A cargo drone hangs its load ring on a swinging claw, which a catch keeps shut. Datum: middle of the ring's slot, at the height of the claw's pivot; x to the rear, y up.

- Pivot: 10 mm pin at x 18, y 0, between side plates 14 mm apart.
- Ring: 12 mm bar, rising in a slot 14 mm wide, centred on x 0.
- Catch: a lip from x −26.5 to −21, its top at y −2.1, holds the claw up.
- Freed, the load must swing it open by 50° and fall clear. The ring, pushed up by hand, must swing it shut.
- Stops: 10 mm round bars at x −21.5, y 13.8, and x 37.5, y 4.5.
- Load: 981 N, up to 2.06 kN at full thrust.
- Outdoors, 50 a year.

The ring must both open and close the claw, so I make it a fork. The jaw below carries the ring, and the finger above is pushed by it on the way in. The throat is 15 mm high for the 12 mm bar.

The load hangs 18 mm from the pivot, and the catch holds about 41 mm from it. At 2.06 kN the catch therefore takes about 0.9 kN. The finger is 10 mm deep and 13.6 mm thick: 0.9 kN × 24 mm gives about 95 MPa at its root. The 11 mm jaw is stressed less.

Wear decides the material. Ring and catch rub on small faces, so I mill the claw from 420 stainless plate and harden it to 48 HRC.

At 13.6 mm it has 0.2 mm a side between the plates, and its bore is 10.1 mm, so it swings freely. At 50° the jaw's tip has moved to about x 14, clear of the slot. The finger then hangs across the slot, where the next ring meets it.

The part in CadQuery (millimetres):

```python
"""Hook claw. A fork: the ring hangs on its jaw, and the pawl holds its finger. Freed, it is swung open by the load; the ring, pushed up the slot by hand, swings it shut."""

import cadquery as cq

HOOK_T = 13.6
HOOK_BORE_PLAY = 0.1
HOOK_FILLET = 3.2
CLAW_AT = (18, 0)
CLAW_PIN_D = 10
CLAW_R = 11
JAW = (-9, -28, -17)
FINGER = (-26, -2, 8)
LIP_ROOM = 0.5


def outline(*corners):
    """A polygon of (x, y, r) corners, each rounded by r."""
    points = [c[:2] for c in corners]
    flat = cq.Sketch().polygon(points + points[:1])
    for x, y, r in corners:
        flat = flat.reset().vertices(cq.selectors.NearestToPointSelector((x, y, 0))).fillet(r)
    return flat.reset()


(x, y), (jaw_tip, heel, seat_at), (tip, under, top) = CLAW_AT, JAW, FINGER
throat = (under - seat_at) / 2
profile = outline(
    (tip, under, LIP_ROOM),
    (throat, under, throat - 0.5),
    (throat, seat_at, throat - 0.5),
    (jaw_tip, seat_at, 1),
    (jaw_tip, heel, 8),
    (x + CLAW_R, heel, CLAW_R),
    (x + CLAW_R, y + CLAW_R, CLAW_R - 0.5),
    (x - CLAW_R / 2, y + CLAW_R, 6),
    (x - CLAW_R - 2, top, 8),
    (tip, top, HOOK_FILLET),
)
claw = (
    cq.Workplane("XY")
    .placeSketch(profile)
    .extrude(HOOK_T / 2, both=True)
    .faces(">Z")
    .workplane(origin=(x, y, 0))
    .hole(CLAW_PIN_D + HOOK_BORE_PLAY)
)

result = claw
```
